This piece is the track against which a pump's rollers squeeze two silicone tubes, and staff must open it by hand to change them. Seen from the front, with the origin on the pump's axis, two M4 studs stand 33.5 mm out of the rear wall at (±23.57, 23.57). Each rises from a collar 5.5 mm across and 1.2 mm high, and takes a thumb nut with a collar of 8 mm. Six rollers, 60 degrees apart, sweep a circle of 20 mm radius. Both tubes come up from below, pass over the rollers 18.7 and 25.3 mm from the wall, and go down again; between roller and track they need 2.3 mm. Each roller pushes with an estimated 20 N. There is room to 44 mm above the axis, 33.5 mm to the left and 35 mm to the right, where only a grommet's lip, 2 mm high on the wall and 34 mm above the axis, comes in to 32.5 mm. One per pump, 300 a year.

The gap of 2.3 mm must hold all along the track, so the race is one stiff block of milled, anodised 6061. It is 62 mm wide and 29 mm thick, which covers both tubes. More than 10 mm of metal stands over the middle of the track.

The track's radius is 20 + 2.3 = 22.3 mm. It keeps this for 90 degrees: with rollers every 60 degrees, one or two always close each tube. At either end an 11 mm radius leads the tube in gently.

The left stud passes through a 4.1 mm hole and serves as a pivot. For the right one a 6 mm slot, open below, lets the race swing down over the stretched tubes. The right nut's collar then drops into an 8.1 mm seat and fixes the race exactly, which the wide slot could not do. At the back, the slot and a relief round the left hole clear the studs' collars.

CAD program (FreeCAD, mm):

```python
"""Pump race. Its track spans 90 degrees, so one roller or two always shut each tube. It swings down on the left stud, and the right nut's collar locks it there."""

import FreeCAD as App
import Part
from FreeCAD import Vector
import math

Z = Vector(0, 0, 1)


def on_z(z, points):
    return [Vector(x, y, z) for x, y in points]


COLLAR = 1.2  # drawn and tapped collars
NEMA23_PITCH = 47.14
ROLLER_R = 15.5
ROLLER_D = 9
SQUEEZED = 2.3  # the tube's two walls of 1.4, between a roller and the race
RACE_R = ROLLER_R + ROLLER_D / 2 + SQUEEZED
RACE_HALF, RACE_Y, RACE_T, RACE_LEAD_IN = 31, (12.5, 33), 29, 11
RACE_PIVOT = 4.1
RACE_SLOT = 6
THUMB_SEAT = (8.1, 2)
# the pump motor's upper screws, left and right
RACE_STUDS = [(-NEMA23_PITCH / 2, NEMA23_PITCH / 2), (NEMA23_PITCH / 2, NEMA23_PITCH / 2)]


def hole(p, d, deep):
    return Part.makeCylinder(d / 2, deep, p)


def seat(p, d, deep, lead):
    """A round seat down from p, with a lead-in. Its seam is towards -y, where the slot opens."""
    profile = Part.makePolygon([
        p,
        p + Vector(0, -d / 2 - lead, 0),
        p + Vector(0, -d / 2, -lead),
        p + Vector(0, -d / 2, -deep),
        p + Vector(0, 0, -deep),
        p,
    ])
    return Part.Face(profile).revolve(p, Z, 360)


def channel(a, b, wide, deep):
    """What an end mill leaves along a straight line, from the height of a and b on."""
    along = (b - a).normalize() * (wide / 2)
    side = along.cross(Z)
    wire = Part.Wire([
        Part.LineSegment(a + side, b + side).toShape(),
        Part.Arc(b + side, b + along, b - side).toShape(),
        Part.LineSegment(b - side, a - side).toShape(),
        Part.Arc(a - side, a - along, a + side).toShape(),
    ])
    return Part.Face(wire).extrude(Z * deep)


LEAD_IN = 0.4
RACE_SLOT_END = (RACE_STUDS[1][0] - 1.5, RACE_Y[0] - RACE_SLOT)
RACE_RELIEF = (RACE_SLOT, COLLAR + 0.3)


def race_outline():
    low, high = RACE_Y
    # the right lead-in's arc, from the track to the lower side
    centre_y = low + RACE_LEAD_IN
    centre = Vector(math.sqrt((RACE_R + RACE_LEAD_IN) ** 2 - centre_y ** 2), centre_y, 0)
    down = Vector(0, -1, 0)
    inward = Vector(-centre.x, -centre.y, 0).normalize()
    start = centre + inward * RACE_LEAD_IN
    middle = centre + (inward + down).normalize() * RACE_LEAD_IN
    end = centre + down * RACE_LEAD_IN

    def left(p):
        return Vector(-p.x, p.y, p.z)

    sides = Part.makePolygon([
        end,
        Vector(RACE_HALF, low, 0),
        Vector(RACE_HALF, high, 0),
        Vector(-RACE_HALF, high, 0),
        Vector(-RACE_HALF, low, 0),
        left(end),
    ])
    return Part.Face(Part.Wire(sides.Edges + [
        Part.Arc(left(end), left(middle), left(start)).toShape(),
        Part.Arc(left(start), Vector(0, RACE_R, 0), start).toShape(),
        Part.Arc(start, middle, end).toShape(),
    ]))


race = race_outline().extrude(Z * RACE_T)
corners = [e for e in race.Edges
           if e.BoundBox.ZLength > RACE_T / 2 and abs(e.CenterOfMass.x) > RACE_HALF - 0.1]
race = race.makeFillet(3, corners)

pivot, stud = on_z(0, RACE_STUDS)
race = race.cut(hole(pivot, RACE_PIVOT, RACE_T))
race = race.cut(hole(pivot, *RACE_RELIEF))
race = race.cut(channel(stud, Vector(*RACE_SLOT_END, 0), RACE_SLOT, RACE_T))
for p in on_z(RACE_T, RACE_STUDS):
    race = race.cut(seat(p, *THUMB_SEAT, LEAD_IN))

result = race
Part.show(result)
```
